- Carries the gear train of a dial indicator and holds it in line with the case.
- Datum: the plate's centre; x right, y up, seen from the front.
- Case: a recess 50.05 mm across and 0.8 mm deep. Three M2 screws come from behind at 20 mm radius, at 50, 180 and 310 degrees, and reach 2 mm past the recess floor. Before they are tight, the plate is turned slightly to set a gear's mesh.
- Ring jewels, 2.0 mm outside and 1 mm thick, go in flush with the rear at (0, 0), (-3.63, -10.55) and (-3.51, 10.37).
- Five posts with 2.525 mm shanks, 1.9 mm long, are pressed in from behind at (-13.4, 3.2), (-13.4, -3.2), (-9.8, 0), (5, 0) and (8.77, -11.15).
- A 0.4 mm dial lies flat on the front. It has two 2.2 mm holes at 19 mm radius, at 0 and 150 degrees, and mustn't turn. Nothing may stand above it.
- 50,000 a year, at a low price.

Everything here is a flat pattern of holes, so I blank a 50 mm disc from 2 mm brass C260. It drops into the recess with 0.05 mm of play and can be turned there to set the gears before the screws are tightened.

The thickness suits its neighbours: it takes the full 1.9 mm of the post shanks, and gives the M2 screws five turns of thread straight in the plate, so no nuts are needed.

Blanking alone isn't accurate enough for gear centres. The jewel holes are reamed to 1.98 mm and the post holes to 2.5 mm in one jig, for press fits of 0.02 and 0.025 mm.

The dial is keyed by two 2 mm pegs pushed up out of the plate itself, which leaves shallow pockets behind and saves two loose pins. They stand 0.35 mm high, just below the dial's face.

CAD program (CadQuery, mm):

```python
"""Main plate."""

from math import acos, cos, degrees, radians, sin
import cadquery as cq


def polar(r, angle):
    return r * cos(radians(angle)), r * sin(radians(angle))


MIDDLE = (0, 0)
SPINDLE_D = 4.5
PLATE_SCREWS = [polar(20, a) for a in (50, 180, 310)]  # the plate turns in its recess to bring the pinion into mesh
SCREW_D = 2
MODULE = 0.3
RACK_GEAR, DRIVE_GEAR = (10, 0.2, 3.7), (66, -0.4, 20.15)  # teeth, shift and outside diameter
CENTRE_GEAR = (7, 0.4, 2.85)
RACK_LINE = SPINDLE_D / 2 - MODULE
DRIVE_CENTRES, COUNTER_CENTRES, COUNTER_ANGLE = MODULE * (DRIVE_GEAR[0] + CENTRE_GEAR[0]) / 2, 11.16, 251
DRIVE_ANGLE = degrees(acos(-(RACK_LINE + MODULE * (RACK_GEAR[0] / 2 + RACK_GEAR[1])) / DRIVE_CENTRES))
PINION_AT, COUNTER_AT = polar(DRIVE_CENTRES, DRIVE_ANGLE), polar(COUNTER_CENTRES, COUNTER_ANGLE)
JEWEL_D = 2
JEWEL_HOLE = JEWEL_D - 0.02  # a jewelling reamer's size
HAIR_BEND = 0.3
STUD_R = 12.4
STUD_AT = (COUNTER_AT[0] + STUD_R, COUNTER_AT[1] - 2 * HAIR_BEND)
PLATE_D = 50
PLATE_T = 2
LONG_PILLARS, SHORT_PILLARS = [(-13.4, y) for y in (3.2, -3.2)], [(x, 0) for x in (-9.8, 5)]
SPIGOT_D = 2.5
PEGS, PEG_D, PEG_H = [polar(19, a) for a in (0, 150)], 2, 0.35  # they key the inner dial
JEWELS = [MIDDLE, COUNTER_AT, PINION_AT]
SPIGOTS = [*LONG_PILLARS, *SHORT_PILLARS, STUD_AT]

plate = (
    cq.Workplane("XY")
    .circle(PLATE_D / 2)
    .extrude(PLATE_T)
    .faces(">Z")
    .workplane(origin=(0, 0, 0))
    .pushPoints(JEWELS)
    .hole(JEWEL_HOLE)
    .pushPoints(SPIGOTS)
    .hole(SPIGOT_D)
    .pushPoints(PLATE_SCREWS)
    .hole(SCREW_D)
    .pushPoints(PEGS)
    .circle(PEG_D / 2)
    .extrude(PEG_H)
)
peg_recesses = cq.Workplane("XY").pushPoints(PEGS).circle(PEG_D / 2).extrude(PEG_H)

result = plate.cut(peg_recesses)
```
